Closes one slot of a motor's stator after winding, so that no wire can fall into the air gap or reach the iron.
- Core: 90 mm long. The slot's mouth is 2.6 mm wide. Behind the tooth tips the slot is 4.9 wide, growing to 5.6 at 4 mm deeper.
- The slot's walls carry 0.25 mm insulating film up to the tooth tips, standing 3 mm out at each end.
- End turns of the winding begin to spread 3 mm beyond the core.
- 400 V mains supply: at least 3 mm along any surface from wire to bare iron.
- It slides in from one end over the packed wires, and is then varnished in place.
- Winding heat: about 140 °C.
- Needed: 144,000 a year.

A flat strip would close the mouth, but at its edges a wire would lie only the strip's thickness from bare tooth tip. So I use a U of 0.5 mm PET with its back on the tooth tips and its legs inside the wall film. The legs end 4 mm from the tips, so a wire's path round them to iron is about 4 mm.

The back is 4.4 mm wide outside, which the 2.6 mm mouth can't let through. The legs spread with the slot, so the wedge is trapped once it is in. The outer corners are rounded to 0.75 mm.

It is 96 mm long and stands 3 mm out at each end, as the film does, which gives the required distance there.

The strip comes ready formed and is only cut to length. Plain PET ages too fast at 140 °C, so it must be ordered faced with aramid paper.

The part in CadQuery (millimetres):

```python
"""Slot wedge. A U of polyester strip that shuts the slot's mouth; its legs lap inside the liner, so that no wire sees bare iron.

The origin is on the motor's axis, level with one end of the core; x points outward through the slot's middle, z along the core.
The tooth tips end at x = SLOT_NECK."""

import math
import cadquery as cq

SHEET_T = 0.5
SHEETS = 180
CORE_L = SHEET_T * SHEETS
SLOTS = 36
TOOTH_W = 5.2
SLOT_NECK = 57.8
SLOT_PITCH = 360 / SLOTS
LINER_T, LINER_PAST, WEDGE_T, WEDGE_R, WEDGE_LEG = 0.25, 3, 0.5, 0.75, 4


def lean(height, angle):
    return height * math.tan(math.radians(angle))


def slot_half(r):
    """Half the slot's width at r; the teeth have parallel sides."""
    return lean(r, SLOT_PITCH / 2) - TOOTH_W / 2 / math.cos(math.radians(SLOT_PITCH / 2))


def wedge_body(inset):
    """What the wedge encloses, from its back on the tooth tips to the ends of its legs, inset from its outside."""
    back, end, side = SLOT_NECK + inset, SLOT_NECK + WEDGE_LEG, LINER_T + inset
    back_half, end_half = slot_half(back) - side, slot_half(end) - side
    return (
        cq.Workplane("XY", origin=(0, 0, -LINER_PAST))
        .polyline([(back, -back_half), (end, -end_half), (end, end_half), (back, back_half)])
        .close()
        .extrude(CORE_L + 2 * LINER_PAST)
        .edges("|Z and <X")
        .fillet(WEDGE_R - inset)
    )


wedge = wedge_body(0).cut(wedge_body(WEDGE_T))

result = wedge
```
